- Top of the sheet-metal guard round a router's head. It stops chips and stiffens the guard's walls.
- Datum: the outside of the guard's front, at its middle. The walls are 2 thick, 1160 apart outside, with front corners of 25 outside radius.
- At the back the guard meets a flat plate, 685 from the datum.
- A vertical slide works up through the roof in front of that plate, on rails that are fixed to the plate and pass through the roof too. It spans from 110 on one side of the middle to 390 on the other.
- A 135 mm dust hose rises 215 behind the datum, 20 off the middle toward the slide's wide side.
- The finished guard is lowered over the head from above.
- 300 a year.

Because the slide's rails fill the way between it and the back plate, the roof can't close behind it. I cut it as a U that is open toward the back plate.

The opening starts 130 behind the datum, which leaves 17 in front of the hose. It runs from 125 on one side to 405 on the other, so the slide has 15 each side. Its inner corners have a radius of 40. What remains is a strip of 127.5 across the front and two arms, 452.5 and 172.5 wide, that tie the side walls to the rear.

It is flat DC01 sheet, 2 mm like the walls, so both weld evenly. The walls are 1156 apart inside. A roof of that width has no clearance, so it jams in a guard that is folded slightly narrow. I left a gap of 0.5 at the front and each side, which makes the outline 1155 wide with 22.5 mm front corners: it drops inside the walls and still squares them, and the gap is small enough to weld. Laser cutting gives the whole shape; the edges are then broken by 0.3 for hands and cables.

CAD program (CadQuery, mm):

```python
"""Hood roof."""

import cadquery as cq

SKIN = 2  # covers, hood and trays
EDGE_BREAK = 0.3  # cut edges that a hand or a cable meets: large sheets and tubes are dressed at the bench, milled plates chamfered, small pieces tumbled
RAIL25 = dict(w=23, h=22, waist=16.6, pitch=60, screw=6, sink=9, top=40, gap=5.5, block_w=48, block_l=84, steel=58, holes=35, deep=8)
BEAM_X = 1900
RISER_BAR = 40  # square bars under the Y and Z rails
CARRY_UP = RISER_BAR + RAIL25["top"]
CARRIAGE_T = 40
CARRIAGE_X = BEAM_X - CARRY_UP - CARRIAGE_T
HOOD = dict(front=1095, rear=1818, half=580, low=1010, heel=1040, top=1610, r=25, skirt_end=1300)
HOOD_Y = -20  # from the spindle's axis
ROOF_OPENING = (1225, -145, 385)
ROOF_GAP = 0.5  # at the front and each side, so that the roof drops inside the folded walls


def span(x0, x1, y0, y1):
    return (
        cq.Workplane("XY")
        .center((x0 + x1) / 2, (y0 + y1) / 2)
        .rect(abs(x1 - x0), abs(y1 - y0))
        .extrude(SKIN)
    )


edge = EDGE_BREAK

half, deep = HOOD["half"] - SKIN - ROOF_GAP, CARRIAGE_X - HOOD["front"]
x, near, far = ROOF_OPENING

opening = span(x - HOOD["front"], deep + 50, near - HOOD_Y, far - HOOD_Y).edges("|Z").fillet(40)
roof = (
    span(SKIN + ROOF_GAP, deep, -half, half)
    .edges("|Z and <X")
    .fillet(HOOD["r"] - SKIN - ROOF_GAP)
    .cut(opening)
    .faces("|Z")
    .edges()
    .chamfer(edge)
)

result = roof
```
